Two hundred of these uprights are needed each year, two for each bench press. Each stands on the deck and holds one end of a crossbeam, which carries the pressing cylinder. The beam's end is 20 mm thick and 60 mm high; it meets the upright's inner side from 160 to 220 mm above the deck, with its centre 10 mm behind the upright's own. Pressing pulls each upright upward with 147.5 N, along a line 16 mm in front of its centre. Corner brackets with M5 screws bear on the outer side (10 mm in front of centre), on the rear (at centre) and on the inner side (10 mm in front and 10 mm behind). A moving plate passes 21.5 mm inboard of the upright's centre.

The pull is small but off centre, so the upright should be deep from front to rear and slim toward the moving plate. A length of 20 × 40 mm V-slot in 6063 does both. Its 40 mm side faces the beam, and its inner face stays 11.5 mm clear of the plate.

The 40 mm sides have two slots, 10 mm either side of centre, and the 20 mm sides have one in the middle. These are the lines on which the brackets sit, so nothing is drilled, and the beam's height can be set before the screws are tightened.

Bending is 147.5 × 16 = 2,360 N·mm. Counting only 100 mm² of metal in each of the two cells, 20 mm apart, this adds about 1.2 MPa to the 0.7 MPa of direct pull. The length of 220 mm ends flush with the top of the beam. One saw setting makes every piece.

The part in CadQuery (millimetres):

```python
"""Post."""

import cadquery as cq

CELL, CORE_HOLE, PROFILE_R = 20, 4.2, 0.5
SLOT_MOUTH, SLOT_NECK, SLOT_WIDE, SLOT_FLOOR = 9.2, 6.2, 11, 5.6
LIP, SLOT_DEPTH, SLOT_LINE = 1.8, 6.1, 0.3
VOID = [(6.1, 2.8), (2.7, 6.2), (2.7, 8.2)]  # a quarter of the hollow between two cells
POST_H = 220


def v_slot(cells):
    """Section of a V-slot extrusion, its cells in a row along x."""
    top = CELL / 2
    floor = top - SLOT_DEPTH
    flank = [(SLOT_LINE, floor), (SLOT_FLOOR / 2, floor), (SLOT_WIDE / 2, floor + (SLOT_WIDE - SLOT_FLOOR) / 2), (SLOT_WIDE / 2, top - LIP),
             (SLOT_NECK / 2, top - LIP), (SLOT_NECK / 2, top - (SLOT_MOUTH - SLOT_NECK) / 2), (SLOT_MOUTH / 2, top)]
    slot = [(0, floor - SLOT_LINE), *flank, *[(-x, y) for x, y in reversed(flank)]]
    upper = VOID + [(-x, y) for x, y in reversed(VOID)]
    void = upper + [(-x, -y) for x, y in upper]
    middles = [(k - (cells - 1) / 2) * CELL for k in range(cells)]
    places = [(x, turn) for x in middles for turn in (0, 180)] + [(middles[0], 90), (middles[-1], -90)]
    return (
        cq.Sketch()
        .rect(cells * CELL, CELL)
        .vertices()
        .fillet(PROFILE_R)
        .reset()
        .push([cq.Location(cq.Vector(x, 0, 0), cq.Vector(0, 0, 1), turn) for x, turn in places])
        .polygon([*slot, slot[0]], mode="s")
        .reset()
        .push([(x, 0) for x in middles])
        .circle(CORE_HOLE / 2, mode="s")
        .reset()
        .push([(x + CELL / 2, 0) for x in middles[:-1]])
        .polygon([*void, void[0]], mode="s")
        .reset()
    )


post = cq.Workplane("XY").placeSketch(v_slot(2)).extrude(POST_H)

result = post
```
